This is the fixed half of one-handed anvil shears: it holds the branch, carries the blade and fills the palm, and it hangs on a 6 mm peg. From the blade's pivot, with x toward the handle's end and y away from the moving handle, a 3 mm blade turns 30 degrees on a stepped sleeve (5.9 and 7.9 mm, with a 9 mm hexagon) held by an M4 cap screw; its shut edge follows a 41 mm arc about (-51, 7.8), out to 73 mm from the pivot, and ends in a straight heel from (-19.6, -18.5) to (-13.9, -11.6). The moving handle's fork, 10.2 mm wide inside, hinges on a 4.9 mm pin at (-6, -27), and a 7.6 mm coil spring pushes up at (27, 15.7) from the blade's tail, which swings below it. The moving handle swings 53 degrees; open, it points 48 degrees below x and must stop there, where the front of the web across its fork meets the jaw at (-11, -34.9). The pivot takes 2.2 kN, the hinge 1.4 kN and the palm 300 N, outdoors and wet. A soft cover is moulded on between x = 38.5 and 104.5. We need 100,000 a year, light and cheap.

One aluminium A380 die casting does the work of jaw, head and handle, which saves joints and mass. It parts in the blade's plane.

The head is 18 mm thick. A slide drawn downward leaves a pocket for tail and spring between cheeks of about 3.5 to 4.4 mm, with a stud for the spring. Casting draft would let the blade wobble, so its slot is broached to a parallel 3.1 mm.

The jaw is 10 mm thick and fits the fork with 0.1 mm each side at the fork's floor. Its 2 mm groove is machined to the edge's own curve, so the whole edge lands. A recess in the far side thins the section and keeps the casting sound.

The sleeve's hexagon sits in a cast pocket, so no thread is cut in aluminium. The handle narrows to a 14 mm waist with shoulders and four pairs of pockets that key the cover. The eye has an 8 mm hole.

The part in CadQuery (millimetres):

```python
"""Frame."""

import cadquery as cq
from math import cos, radians, sin, tan

HINGE = cq.Vector(-6, -27)
HANDLE_OPEN = -48
BLADE_SWING = 30
HALF, DRAFT = 9, 2
PIN_HOLE = 5
PIVOT_HOLE = 6
HEAD = [(-15.3, -21.7, 0.6, 0.5), (-9.5, -17, 8, 0.5), (5.5, -14.3, 1, 0.6), (14, -4, 18, 1), (43, -1.6, 2, 1),
        (43, 11, 2, 2), (35.5, 11.3, 7, 3, 4.5), (28.3, 23, 5, 3, 4.5), (-10.2, 12.4, 3, 2, 3), (-14, -4, 60, 1.5, 4)]
JAW = [(-72.8, -25.9, 1.2, 0.8, 3.5), (-73.8, -31.5, 2.5, 1.8, 4.5), (-51, -43.8, 56, 2.5, 3), (-10, -35.8, 6, 2), (-3, -34.3, 6, 0.8),
       (3, -35.7, 4, 0.8), (9, -36.2, 1.8, 0.8), (2.6, -25.5, 8, 0.6), (3.2, -20, 14, 0.6), (7, -10, 1, 0.6), (-11, -4.7, 1, 0.6),
       (-23.5, -23.5, 44, 0.6), (-54, -33, 43, 0.6)]
NECK = [(35, -0.9, 1.5, 1), (95, 3.9, 60, 1), (108, 3, 1.5, 1), (108, 13.7, 4, 3.5), (88, 16.5, 120, 4), (44, 10.6, 20, 3.6), (35, 11.3, 3.3, 2.8)]
EYE = [(100, 4.3, 1.5, 0.8), (105.5, 2, 6, 0.8), (122, -8.8, 7, 1, 5), (131.5, 5.5, 7, 1.3, 4), (114, 14.8, 30, 4), (100, 16, 5, 4)]
RECESS = [(-52, -34.8, 1.1, 0.8), (-52, -37.7, 1.1, 0.8), (-40, -37.6, 40, 0.8), (-13, -33.3, 2, 0.8), (-12, -21.5, 5, 0.8), (0, -22, 1.1, 0.8),
          (0, -19.3, 1.1, 0.8), (-13, -15, 2, 0.8), (-23, -25.8, 20, 0.8), (-36.5, -34.3, 25, 0.8)]
RECESS_FLOOR = -3
JAW_HALF = 5
NECK_HALF = 7
EYE_HALF = 7.8
EYE_TAPER = (0.01, -0.004)
GRIP_FROM, GRIP_TO = 38.5, 104.5
HANG_AT, HANG_D, HANG_DRAFT = (120.7, 1), 8, 6
KEYS = [*((at, 5, 13.5, 3.8, side) for at in ((47, 5.3), (62.5, 7), (78, 8.7), (93.5, 10)) for side in (1, -1)),
        ((110.5, 7), -28, 10, -3.5, -1)]
KEY_WIDE, KEY_DRAFT, CORE_R = 3, 3.5, 0.8
SLOT_SLOPE, SLOT_FLOOR, SLOT_ROOF, SLOT_FROM, SLOT_TO, SLOT_WIDE = -22, -16.2, 11.5, -20, 45, 3.1
POCKET = [(9.5, -80), (39, -80), (37, 1), (31.2, 15.2), (21.5, 16.3), (11, 14.6)]  # room for tail and spring
POCKET_HALF = 4.6
STUD, STUD_D, STUD_LONG = cq.Vector(27, 15.7), 4.4, 3.5  # spring stud
GROOVE = 2  # width of the anvil groove
SCREW_SEAT, SINK_D = 4.8, 7.4
SLEEVE_HOLE = 8
HEX = 9
HEX_HIGH = 2
HEX_PLAY = 0.1
SLEEVE_END = -8.8
TAKE_UP = 0.4
WEB_TIP = cq.Vector(2.5, -9)  # front end of the moving handle's web, which stops it against the jaw: from the hinge, x along that handle
EDGE_CENTRE, EDGE_R, EDGE_END, EDGE_RUN = cq.Vector(-40.3, 32.3), 41, -70, 9


def loop(corners, radii):
    """A closed wire with rounded corners."""
    arcs = []
    for k, (b, r) in enumerate(zip(corners, radii)):
        u, v = (b - corners[k - 1]).normalized(), (corners[(k + 1) % len(corners)] - b).normalized()
        reach = r * tan(u.getAngle(v) / 2)
        arcs.append(cq.Edge.makeTangentArc(b - u * reach, u, b + v * reach))
    return cq.Wire.assembleEdges(
        [edge for a, b in zip(arcs, arcs[1:] + arcs[:1]) for edge in (a, cq.Edge.makeLine(a.endPoint(), b.startPoint()))]
    )


def sides(wires, ruled=False):
    """The four-edged side faces of a loft, without its end caps."""
    return [face for face in cq.Solid.makeLoft(wires, ruled).Faces() if len(face.Edges()) == 4]


def cushion(outline, half, taper=(0, 0)):
    """A cast body: the outline, drafted both ways from the parting, with edges whose radius changes from corner to corner.
    It loses the share taper of its thickness for each mm in x and y from its first corner."""
    points = [cq.Vector(row[:2]) for row in outline]

    def level(rise, angle):
        corners, radii = [], []
        for k, row in enumerate(outline):
            corner, edge, depth = row[2], row[3], row[-1]
            u, v = (points[k] - points[k - 1]).normalized(), (points[(k + 1) % len(points)] - points[k]).normalized()
            z = rise * (half - depth * (1 - sin(radians(angle))))
            inset = z * tan(radians(DRAFT)) + edge * (1 - cos(radians(angle)))
            point = points[k] + cq.Vector(0, 0, 1).cross(u + v) * (inset / (1 + u.dot(v)))
            corners.append(point + cq.Vector(0, 0, z * (1 - (point - points[0]).dot(cq.Vector(taper)))))
            radii.append(max(corner - inset, 0.3) if u.cross(v).z > 0 else corner)
        return loop(corners, radii)

    rounds = [level(1, angle) for angle in (0, 22.5, 45, 67.5, 90)]
    faces = [*sides([level(0, 0), rounds[0]], ruled=True), *sides(rounds), cq.Face.makeFromWires(rounds[-1])]
    shell = cq.Shell.makeShell(faces + [face.mirror("XY") for face in faces])
    return cq.Workplane(obj=cq.Solid.makeSolid(shell).fix())


def core(outline, half, start, way, draft):
    """What a slide leaves hollow: the outline, half thick each side at start, and thicker along the way that it is drawn."""
    lift = [half + (cq.Vector(p) - cq.Vector(start)).dot(cq.Vector(way)) * tan(radians(draft)) for p in outline]
    wires = [cq.Wire.makePolygon([(*p, side * z) for p, z in zip(outline, lift)], close=True) for side in (-1, 1)]
    return cq.Workplane(obj=cq.Solid.makeLoft(wires, True))


def grip_zone():
    """The stretch of the upper handle between the grip's two shoulders."""
    lean = 12 * tan(radians(DRAFT))
    return (
        cq.Workplane("XZ")
        .workplane(offset=-30)
        .polyline([(GRIP_FROM, 0), (GRIP_FROM - lean, -12), (GRIP_TO + lean, -12), (GRIP_TO, 0), (GRIP_TO + lean, 12), (GRIP_FROM - lean, 12)])
        .close()
        .extrude(60)
    )


def frame_body():
    """The frame as the two die halves form it."""
    # room for the handle's web, and the shoulder that stops it
    web = (
        cq.Workplane("XY", origin=HINGE)
        .transformed(rotate=(0, 0, HANDLE_OPEN))
        .center(WEB_TIP.x + 7.5, WEB_TIP.y + 1.5 - 7.5)
    )
    web_high = JAW_HALF + 1
    web_wide = 15 + 2 * web_high * tan(radians(DRAFT))
    upper_web = web.rect(15, 15).workplane(offset=web_high).rect(web_wide, web_wide).loft(ruled=True)
    lower_web = web.rect(15, 15).workplane(offset=-web_high).rect(web_wide, web_wide).loft(ruled=True)

    screw_seat = cq.Workplane("XY").workplane(offset=SCREW_SEAT).circle(SINK_D / 2).extrude(HALF, taper=-DRAFT)
    hex_wide = HEX + HEX_PLAY
    hex_seat = (
        cq.Workplane("XY")
        .workplane(offset=SLEEVE_END + HEX_HIGH + TAKE_UP)
        .polygon(6, hex_wide / cos(radians(30)))
        .workplane(offset=-HALF)
        .polygon(6, (hex_wide + 2 * HALF * tan(radians(DRAFT))) / cos(radians(30)))
        .loft(ruled=True)
    )
    hang_hole = cq.Workplane("XY", origin=(*HANG_AT, 0)).circle(HANG_D / 2).extrude(HALF, both=True, taper=-HANG_DRAFT)

    body = (
        cushion(JAW, JAW_HALF)
        .cut(upper_web)
        .cut(lower_web)
        .union(cushion(HEAD, HALF))
        .union(cushion(EYE, EYE_HALF, EYE_TAPER))
        .cut(cushion(RECESS, HALF).translate((0, 0, RECESS_FLOOR - HALF)))
        .cut(screw_seat)
        .cut(hex_seat)
        .cut(grip_zone())
        .union(cushion(NECK, NECK_HALF))
        .cut(hang_hole)
    )
    for at, slope, length, floor, side in KEYS:
        key = (
            cq.Workplane("XY", origin=(*at, floor))
            .transformed(rotate=(0, 0, slope))
            .slot2D(length, KEY_WIDE)
            .extrude(HALF - floor, taper=-KEY_DRAFT)
            .faces("<Z")
            .edges()
            .fillet(CORE_R)
        )
        body = body.cut(key if side > 0 else key.mirror("XY"))
    return body


def head_pocket():
    """The room for tail and spring, drawn downward."""
    stud = (
        cq.Workplane("ZX", origin=(STUD.x, STUD.y - STUD_LONG, 0))
        .circle(STUD_D / 2 - 0.5)
        .extrude(STUD_LONG + 1, taper=-8)
    )
    return core(POCKET, POCKET_HALF, (0, 15), (0, -1), DRAFT).edges("not <Y").fillet(CORE_R).cut(stud)


def on_edge(angle):
    """A point on the arc of the cutting edge."""
    return EDGE_CENTRE.x + EDGE_R * cos(radians(angle)), EDGE_CENTRE.y + EDGE_R * sin(radians(angle))


slot = (
    cq.Workplane("XY", origin=(SLOT_FROM, SLOT_FLOOR, 0))
    .box(SLOT_TO - SLOT_FROM, SLOT_ROOF - SLOT_FLOOR, SLOT_WIDE, centered=(False, False, True))
    .rotate((0, 0, 0), (0, 0, 1), SLOT_SLOPE)
)

# the groove's floor is the anvil, and follows the whole edge:
# an arc from beyond the tip, and a straight run to the heel of the edge
groove = (
    cq.Workplane("XY", origin=(0, 0, -GROOVE / 2))
    .transformed(rotate=(0, 0, BLADE_SWING))
    .moveTo(EDGE_CENTRE.x, EDGE_CENTRE.y)
    .lineTo(*on_edge(-155))
    .threePointArc(on_edge((EDGE_END - 155) / 2), on_edge(EDGE_END))
    .polarLine(EDGE_RUN, EDGE_END + 90)
    .close()
    .extrude(GROOVE)
)

pin_hole = cq.Workplane("XY", origin=(HINGE.x, HINGE.y, -2 * HALF)).circle(PIN_HOLE / 2).extrude(4 * HALF)
pivot_hole = cq.Workplane("XY", origin=(0, 0, -2 * HALF)).circle(PIVOT_HOLE / 2).extrude(4 * HALF)
sleeve_hole = cq.Workplane("XY").circle(SLEEVE_HOLE / 2).extrude(-HALF)

result = (
    frame_body()
    .cut(head_pocket())
    .cut(slot)
    .cut(groove)
    .cut(pin_hole)
    .cut(pivot_hole)
    .cut(sleeve_hole)
)
```
